This joint lets a small laser both pan and tilt at the end of a hand-posed arm. Two per machine make twenty a year.

Datum: the upright pan pivot at the link's mid-height; x forward, y to the side.
- Incoming link: level, 2.5 mm thick, its end rounded at 3 mm radius round a 2 mm pivot.
- Laser holder: a lug of 3.75 mm radius and 5 mm thickness, bearing at y = -6.5 mm. It tilts on a level 2 mm pivot at x = 6.5 mm.
- Each pivot screw clamps 7.5 mm in all. The tilt pivot's nut, 4 mm across flats, sits on this part.
- Springs give about 50 N. No more than about 5 N of it should go into closing gaps, because the rest makes the friction that holds the aim.
- Laser and holder weigh about 10 g.

The pan side is a fork, so both faces of the link rub on nylon and panning doesn't turn the screw. It is 7.5 mm high with a 2.7 mm slot, which leaves 0.1 mm of play a side and two 2.4 mm cheeks.

The tilt side is a wall from y = -4 to -6.5 mm. Its 2.5 mm and the holder's 5 mm make up the clamped length. The link's rounded end clears it by 1 mm.

A solid wall would tie the cheeks together right behind the pivot, and the screw's force would go into bending them. A 0.8 mm slit parts the wall as far as x = 3.5 mm, so the cheeks spring onto the link. The tilt pivot's nut reaches back to x = 4.2 mm at its corners and clears them by 0.7 mm.

PA12 is springy enough, and powder printing makes slot and slit directly. The cheeks lie flat, along the layers.

The part in CadQuery (millimetres):

```python
"""Pan knuckle."""

import cadquery as cq

LINK_T = 2.5
PIVOT_HOLE = 2.2
STACK = 3 * LINK_T  # every pivot screw squeezes this thickness
FORK_PLAY = 0.1  # a side, between a link and its fork as printed; the pivot screw draws the cheeks onto the link with about 5 N
SLIT_W = 0.8
PAN_BOSS = 7
KNUCKLE_BACK, KNUCKLE_OFFSET = 6.5, 4

fork = (
    cq.Workplane("XY")
    .moveTo(PAN_BOSS / 2, 0)
    .threePointArc((0, PAN_BOSS / 2), (-PAN_BOSS / 2, 0))
    .lineTo(-PAN_BOSS / 2, -KNUCKLE_OFFSET - LINK_T)
    .lineTo(PAN_BOSS / 2, -KNUCKLE_OFFSET - LINK_T)
    .close()
    .moveTo(0, 0)
    .circle(PIVOT_HOLE / 2)
    .extrude(STACK / 2, both=True)
    .cut(cq.Workplane("XY").box(2 * PAN_BOSS, 2 * PAN_BOSS, LINK_T + 2 * FORK_PLAY))
)

back = (
    cq.Workplane("XZ", origin=(0, -KNUCKLE_OFFSET, 0))
    .moveTo(0, -STACK / 2)
    .lineTo(KNUCKLE_BACK, -STACK / 2)
    .threePointArc((KNUCKLE_BACK + STACK / 2, 0), (KNUCKLE_BACK, STACK / 2))
    .lineTo(0, STACK / 2)
    .close()
    .moveTo(KNUCKLE_BACK, 0)
    .circle(PIVOT_HOLE / 2)
    .extrude(LINK_T)
)

knuckle = fork.union(back).cut(cq.Workplane("XY").box(PAN_BOSS, 2 * PAN_BOSS, SLIT_W))

result = knuckle
```
